A leaf-collecting robot needs a horizontal member along each upper edge of its frame, four a year. Measured from the member's rear end, two 30 mm square posts carry it from below at 15 and 357 mm, and two 30 mm square cross members meet its inner side at 357 and 727 mm; each of these four ends carries an M8 button-head screw on its axis, with a head 14 mm wide and 4.4 mm high that takes a 5 mm key. Nothing supports the member beyond the second post, yet a person lifting the robot may pull up with 125 N at 735 mm. A stop button, cables and small brackets will be clamped along it at places that may change, and it works outdoors.

Fittings that may move call for a slot along every face, so I saw the rail from 30 × 30 mm slotted 6063-T6 profile, 750 mm long. The same slots take the neighbours' screws: the M8 heads slide in behind the 2.1 mm lips, where the slot is 16.5 mm wide.

The screws then need tightening from the far side. I drill 6 mm holes through the rail for the 5 mm key: upright ones at 15 and 357 mm for the posts, level ones at 357 and 727 mm for the cross members. They lie within the 8.2 mm slot openings, so they cut only the core and leave the outer flanges whole.

The lifting hand bends the overhang most at the second post's front face: 125 N × 363 mm = 45 N m. With a section modulus of about 1,660 mm³ that is 27 MPa, and the end rises by up to about 2.5 mm, since the rail also bends between its two posts. The ends stay plain, since nothing screws into them.

The part in CadQuery (millimetres):

```python
"""Upper side rail. z runs forward from its rear end, x lies level across it, and y points up."""

import cadquery as cq

BAR = 30  # light slotted profile 30 x 30, slot 8
SLOT, LIP, CORE, CORE_D, CORNER_VOID = 8.2, 2.1, 6.8, 11.6, 4.4
GROOVE = [(SLOT / 2, BAR / 2 + 1), (SLOT / 2, BAR / 2 - LIP), (8.25, BAR / 2 - LIP), (8.25, 9.3), (3, 4.05)]
KEY_HOLE = 6  # the hole through which a key reaches its screw
LENGTH = 750
REAR_X, MID_X, HEAD_X = BAR / 2, 357, 727  # centre lines

# where holes cross along x and along y
across_x, across_y = (MID_X, HEAD_X), (REAR_X, MID_X)

groove = (
    cq.Workplane("XY")
    .polyline([(-x, y) for x, y in GROOVE] + GROOVE[::-1])
    .close()
    .extrude(LENGTH)
)
core = cq.Workplane("XY").circle(CORE_D / 2).extrude(LENGTH)
core_hole = cq.Workplane("XY").circle(CORE / 2).extrude(LENGTH)
corner_voids = (
    cq.Workplane("XY")
    .rarray(BAR - 6.8, BAR - 6.8, 2, 2)
    .rect(CORNER_VOID, CORNER_VOID)
    .extrude(LENGTH)
    .edges("|Z")
    .fillet(1)
)

bar = cq.Workplane("XY").rect(BAR, BAR).extrude(LENGTH).edges("|Z").fillet(1.5)
for i in range(4):
    bar = bar.cut(groove.rotate((0, 0, 0), (0, 0, 1), 90 * i))
bar = bar.union(core).cut(core_hole).cut(corner_voids)

for plane, heights in (("YZ", across_x), ("XZ", across_y)):
    holes = (
        cq.Workplane(plane)
        .pushPoints([(0, z) for z in heights])
        .circle(KEY_HOLE / 2)
        .extrude(BAR / 2, both=True)
    )
    bar = bar.cut(holes)

result = bar
```
